The body of a microscope head, 200 a year, encloses moving lenses that need x −1 to 94, y −47 to 45, down to z = −110 (mm from the head's centre, z up). A plate shuts it at z = −12, with M4 screws at x −74 and 90, y ±55. The objective's 74 mm spigot enters from z = −150 at x = 48, with three M3 screws on an 82 mm circle. The carrying slide bolts on at y = −62 by M5 screws at (x, z) (±24, −69) and (±9, −85). In the face x = −88 are a 26 mm light tube at z = −126, with M3 screws at y ±19, an M16 × 1.5 socket at y −12 and a 16 mm lead hole at y 14, both at z −60. On the far side are a 16 mm grip stem at (−66, −34), pinned from above, and M12 × 1 knobs at (37, −43) and (76, −128). The head weighs 21 kg.

The lenses need a stiff, light-tight box with accurate faces on five sides. A sand casting in A356 gives the box, and one block of machining brings all the faces into line. It is painted black inside against stray light.

The top is fully open, so the core lifts out and the lenses go in with the plate. Walls are 5 mm, the floor is 7 mm, and the sides have 1 degree of draft. Four corner posts take the plate's M4 screws. Inside, these posts, the slide's pad and the grip's boss are 131 mm deep, and with straight faces they would hold the core fast in a plain box. So they have 1 degree of draft too, and stand 131 × tan 1° = 2.3 mm further in at the floor than at the rim. The posts are slim enough for that: at the rim they leave 3 mm of metal beside the M4 threads, at z = −110 they clear the lenses by 1.2 mm, and further down they clear the lower knob's thread by 0.9 mm.

Walls thicken only where something bolts on. The slide's pad carries 21 × 9.81 × 0.062 = 12.8 N m. If the two rows of screws, 16 mm apart, took it alone, each M5 would see about 400 N, on nearly 10 mm of thread. The grip's boss is 14 mm thick, with a bore right through it that the stem fills, and a reamed 5 mm hole from the rim, for a pin that takes the hand's twist. The plate then shuts that pin in.

CAD program (build123d, mm):

```python
"""Optics body."""

import math
from functools import cache
from typing import NamedTuple
from build123d import *

DRAFT, STOCK = 1.5, 2.5  # on castings
PX = (1, 0, 0)
PY = (0, 1, 0)
NY = (0, -1, 0)
PZ = (0, 0, 1)
NZ = (0, 0, -1)


def polar(r, angle, about=(0, 0)):
    return about[0] + r * math.cos(math.radians(angle)), about[1] + r * math.sin(math.radians(angle))


def belt(*wheels):
    """The outline round circles (x, y, r), anticlockwise; a negative r is a hollow."""
    spans = []
    for a, b in zip(wheels, wheels[1:] + wheels[:1]):
        out = math.degrees(math.atan2(b[1] - a[1], b[0] - a[0]) - math.acos((a[2] - b[2]) / math.dist(a[:2], b[:2])))
        spans.append((polar(a[2], out, a), polar(b[2], out, b), out))
    with BuildSketch() as sketch:
        with BuildLine():
            for wheel, before, after in zip(wheels, spans[-1:] + spans[:-1], spans):
                sweep = (after[2] - before[2]) % 360 - 360 * (wheel[2] < 0)
                ThreePointArc(before[1], polar(wheel[2], before[2] + sweep / 2, wheel), after[0])
                Line(after[0], after[1])
        make_face()
    return sketch.sketch


def rounded(*corners, inset=0):
    """A polygon of corners (x, y, radius), anticlockwise, drawn in by inset."""
    wheels = []
    for a, b, c in zip(corners[-1:] + corners[:-1], corners, corners[1:] + corners[:1]):
        u, v = (Vector(p[0] - b[0], p[1] - b[1]).normalized() for p in (a, c))
        centre = Vector(b[0], b[1]) + (u + v) * (b[2] / abs(u.cross(v).Z))
        wheels.append((centre.X, centre.Y, math.copysign(b[2], v.cross(u).Z) - inset))
    return belt(*wheels)


def slab(x0, x1, y0, y1, r=0, inset=0):
    if r:
        return rounded((x0, y0, r), (x1, y0, r), (x1, y1, r), (x0, y1, r), inset=inset)
    with BuildSketch() as sketch:
        with Locations(((x0 + x1) / 2, (y0 + y1) / 2)):
            Rectangle(x1 - x0, y1 - y0)
    return sketch.sketch


def disc(r, at=(0, 0)):
    with BuildSketch() as sketch:
        with Locations(at[:2]):
            Circle(r)
    return sketch.sketch


def on_z(z, sketch):
    return Plane.XY.offset(z) * sketch


def on_y(y, sketch):
    """The sketch's x and y lie along x and z."""
    return Plane.XZ.offset(-y) * sketch


def on_x(x, sketch):
    """The sketch's x and y lie along y and z."""
    return Plane.YZ.offset(x) * sketch


def prism(sketch, z0, z1, draft=0, edge=0):
    """The sketch at z0, drawn to z1; it narrows by the draft, and its far edge is rounded."""
    with BuildPart() as part:
        extrude(Plane.XY.offset(z0) * sketch if z1 > z0 else Plane((0, 0, z0), x_dir=PX, z_dir=NZ) * sketch.mirror(Plane.XZ), abs(z1 - z0), dir=PZ if z1 > z0 else NZ, taper=draft)
        if edge:
            fillet(part.edges().group_by(Axis.Z)[-1 if z1 > z0 else 0], edge)
    return part.part


def both_ways(sketch, z0, parting, z1, edge=0, draft=DRAFT):
    """Drafted away from the parting on both sides."""
    with BuildPart() as part:
        add([prism(sketch, parting, z0, draft, edge), prism(sketch, parting, z1, draft, edge)])
    return part.part


def finished(blank, cuts, *cores):
    """A casting or billet, less its cores and its machined features."""
    with BuildPart() as part:
        add(blank)
        for core in cores:
            add(core, mode=Mode.SUBTRACT)
        machine(cuts)
    return part.part


def turned(outside, inside=()):
    """A revolve through (diameter, z) points that rise in z; inside is the bore."""
    back = list(inside)[::-1] or [(0, outside[-1][1]), (0, outside[0][1])]
    with BuildPart() as part:
        with BuildSketch(Plane.XZ) as section:
            Polygon(*dict.fromkeys((d / 2, z) for d, z in [*outside, *back]), align=None)
        revolve(section.sketch, Axis.Z)
    return part.part


def mouth(at, way):
    """The place of something that goes in at a point along a way; its -z points that way."""
    return Plane(at, x_dir=Vector(way).cross(Vector(PZ if abs(way[2]) < 0.9 else PY)), z_dir=-Vector(way)).location


def level(points, z):
    return [(p[0], p[1], z) for p in points]


def level_y(points, y):
    return [(p[0], y, p[1]) for p in points]


def level_x(points, x):
    return [(x, p[0], p[1]) for p in points]


def circle_of(d, count, start=0, about=(0, 0)):
    return [polar(d / 2, start + 360 * k / count, about) for k in range(count)]


def grid(xs, ys):
    return [(x, y) for x in xs for y in ys]


PITCH = {3: 0.5, 4: 0.7, 5: 0.8, 6: 1, 8: 1.25, 10: 1.5, 12: 1.75}
TAP_DRILL = {3: 2.5, 4: 3.3, 5: 4.2, 6: 5, 8: 6.8, 10: 8.5, 12: 10.2}
CLEAR = {3: 3.4, 4: 4.5, 5: 5.5, 6: 6.6, 8: 9, 10: 11, 12: 13.5}
LEAD_IN = 0.5
PIN_FIT = (0.025, 0.03)


class Cut(NamedTuple):
    """A machined feature: its mouth, the way into the metal, its diameter and depth, or its outline."""
    kind: str
    at: tuple
    way: tuple
    d: float
    depth: float
    outline: object = None
    pitch: float = None  # of a fine thread


def drilled(points, way, d, depth):
    return [Cut("drill", p, way, d, depth) for p in points]


def tapped(points, way, m, depth, pitch=None):
    return [Cut("tap", p, way, m, depth, pitch=pitch) for p in points]


def reamed(points, way, d, depth):
    return [Cut("ream", p, way, d, depth) for p in points]


def doweled(points, way, d, depth):
    """Reamed under size, for a hardened pin to be pressed in."""
    return reamed(points, way, d - PIN_FIT[d > 10], depth)


def counterbored(points, way, d, depth):
    return [Cut("counterbore", p, way, d, depth) for p in points]


def seat(at, way, d, depth):
    """A bored seat with a lead-in."""
    return [Cut("seat", at, way, d, depth)]


def faced(outline, way, stock=STOCK + 1):
    """Takes off what stands above the outline."""
    return [Cut("face", tuple(outline.faces()[0].center()), way, 0, stock, outline.faces()[0])]


def pilot_depth(cut):
    """How deep the drill's full diameter goes under a tap or reamer."""
    return cut.depth + (3 * (cut.pitch or PITCH[cut.d]) if cut.kind == "tap" else 0.6)


def pilot_drill(cut):
    if cut.kind == "tap":
        return round(cut.d - cut.pitch, 1) if cut.pitch else TAP_DRILL[cut.d]
    return round(cut.d - (0.2 if cut.d <= 13 else 0.5), 1)


def cutter(cut):
    if cut.outline:
        return Solid.extrude(cut.outline, Vector(cut.way) * (-cut.depth if cut.kind == "face" else cut.depth))
    d, depth, point = cut.d, cut.depth, 0.3
    if cut.kind in ("tap", "ream"):
        core, end = pilot_drill(cut), pilot_depth(cut)
        shape = [(0, -end - point * core), (core, -end), (core, -depth), (d, -depth), (d, 0)]
    elif cut.kind == "countersink":
        shape = [(CLEAR[d], -depth), (CLEAR[d], (CLEAR[d] - 2.24 * d) / 2), (2.24 * d, 0)]
    elif cut.kind == "flare":
        shape = [(d, -depth), (d + 2 * depth, 0)]
    elif cut.kind == "seat":
        shape = [(d, -depth), (d, -LEAD_IN), (d + 2 * LEAD_IN, 0)]
    else:
        shape = [(0, -depth - point * d * (cut.kind == "drill")), (d, -depth), (d, 0)]
    return mouth(cut.at, cut.way) * turned(shape)


def machine(cuts):
    """Takes the features out of the part that is being built."""
    for kind in dict.fromkeys(c.kind for c in cuts):
        add([cutter(c) for c in cuts if c.kind == kind], mode=Mode.SUBTRACT)


def around(centre, offsets):
    return [(centre[0] + u, centre[1] + v) for u, v in offsets]


BODY_HALF = 62
STEM_D = 16
MOUNT_SCREWS = [*grid((-69,), (-24, 24)), *grid((-85,), (-9, 9))]
BODY_BOX = (-88, 104, -BODY_HALF, BODY_HALF)
BODY_Z = (-150, -12)
BODY_WALL = 5
BODY_SCREWS = grid((-74, 90), (-55, 55))
OBJECTIVE_AT = (48, 0)
OBJECTIVE_SCREWS = circle_of(82, 3, 60)
LAMP_Z = -126  # the light guide's height
FAR_STEM_AT, FAR_STEM_IN, BODY_KNOBS = (-66, -34), 14, ((37, -43), (76, -128))
HARNESS_AT, GROMMET_AT = (-12, -60), (14, -60)  # in the aft wall
CONDENSER_SCREWS = ((-19, LAMP_Z), (19, LAMP_Z))


@cache
def optics_body_blank():
    rim = BODY_Z[1] + STOCK
    with BuildPart() as part:
        add(prism(slab(*BODY_BOX, 14), rim, BODY_Z[0], 1, 8))
        add(prism(slab(-36, 38, -BODY_HALF - 3.5, -40, 4), rim, -115, 1))
        add(prism(slab(BODY_BOX[0] - 3.5, -60, -28, 28, 4), rim, -144, 1))
        add(prism(disc(46, OBJECTIVE_AT), BODY_Z[0] + 3, BODY_Z[0] - STOCK, 3))
        add(prism(slab(FAR_STEM_AT[0] - 14, FAR_STEM_AT[0] + 14, 40, BODY_HALF + 3.5, 4), rim, FAR_STEM_AT[1] - 16, 1))
    return part.part


@cache
def optics_body_core():
    rim = BODY_Z[1] + STOCK
    with BuildPart() as part:
        add(both_ways(slab(*BODY_BOX, 14, BODY_WALL), BODY_Z[0] + 7, rim, rim + 30, 4, 1))
        # Posts, pad and boss narrow toward the rim, so that the core draws up out of a plain box; the boss runs into the aft wall
        add([prism(slab(x - 7.5 - 15 * (x < 0), x + 7.5 + 15 * (x > 0), y - 7.5 - 9 * (y < 0), y + 7.5 + 9 * (y > 0), 5), BODY_Z[0], rim, 1) for x, y in BODY_SCREWS], mode=Mode.SUBTRACT)
        add([prism(slab(-34, 34, -70, -49.5), BODY_Z[0], rim, 1), prism(slab(BODY_BOX[0] - 5, FAR_STEM_AT[0] + 14.5, 46, 70), BODY_Z[0], rim, 1)], mode=Mode.SUBTRACT)
        add(prism(disc(34, OBJECTIVE_AT), BODY_Z[0] + 10, BODY_Z[0] - 30, 1))
    return part.part


KNOB_SEATS = [(x, round(BODY_HALF - 0.6 - (BODY_Z[1] + STOCK - z) * math.tan(math.radians(1)), 1), z) for x, z in BODY_KNOBS]
STEM_PIN = (FAR_STEM_AT[0], BODY_HALF - FAR_STEM_IN / 2, BODY_Z[1])  # down from the rim, through the far grip's stem; the plate shuts it in
OPTICS_BODY_CUTS = [
    *faced(on_z(BODY_Z[1], slab(BODY_BOX[0] - 4, BODY_BOX[1] + 1, -66, 66)), NZ), *tapped(level(BODY_SCREWS, BODY_Z[1]), NZ, 4, 12),
    *faced(on_z(BODY_Z[0], disc(47, OBJECTIVE_AT)), PZ), *seat((*OBJECTIVE_AT, BODY_Z[0]), PZ, 74, 7.5), *tapped(level(around(OBJECTIVE_AT, OBJECTIVE_SCREWS), BODY_Z[0]), PZ, 3, 8),
    *faced(on_y(-BODY_HALF, slab(-37, 39, -116, 0)), PY, 4), *tapped([(y, -BODY_HALF, x) for x, y in MOUNT_SCREWS], PY, 5, 13),
    *faced(on_y(BODY_HALF, slab(FAR_STEM_AT[0] - 15, FAR_STEM_AT[0] + 15, FAR_STEM_AT[1] - 17, 0)), NY, 4), *reamed(level_y([FAR_STEM_AT], BODY_HALF), NY, STEM_D, FAR_STEM_IN + 1),
    *[c for x, y, z in KNOB_SEATS for c in counterbored([(x, y + 1, z)], NY, 18, 1)],
    *faced(on_x(BODY_BOX[0], slab(-29, 29, -145, 0)), PX, 4), *seat((BODY_BOX[0], 0, LAMP_Z), PX, 26, 9), *tapped(level_x(CONDENSER_SCREWS, BODY_BOX[0]), PX, 3, 9),
    *drilled(level_x([GROMMET_AT], BODY_BOX[0]), PX, 16, 8),
]
OPTICS_BODY_HOLES = [*doweled([STEM_PIN], NZ, 5, 38), *tapped(KNOB_SEATS, NY, 12, 6, pitch=1), *tapped(level_x([HARNESS_AT], BODY_BOX[0]), PX, 16, 10, pitch=1.5)]

result = finished(optics_body_blank(), OPTICS_BODY_CUTS + OPTICS_BODY_HOLES, optics_body_core())
```
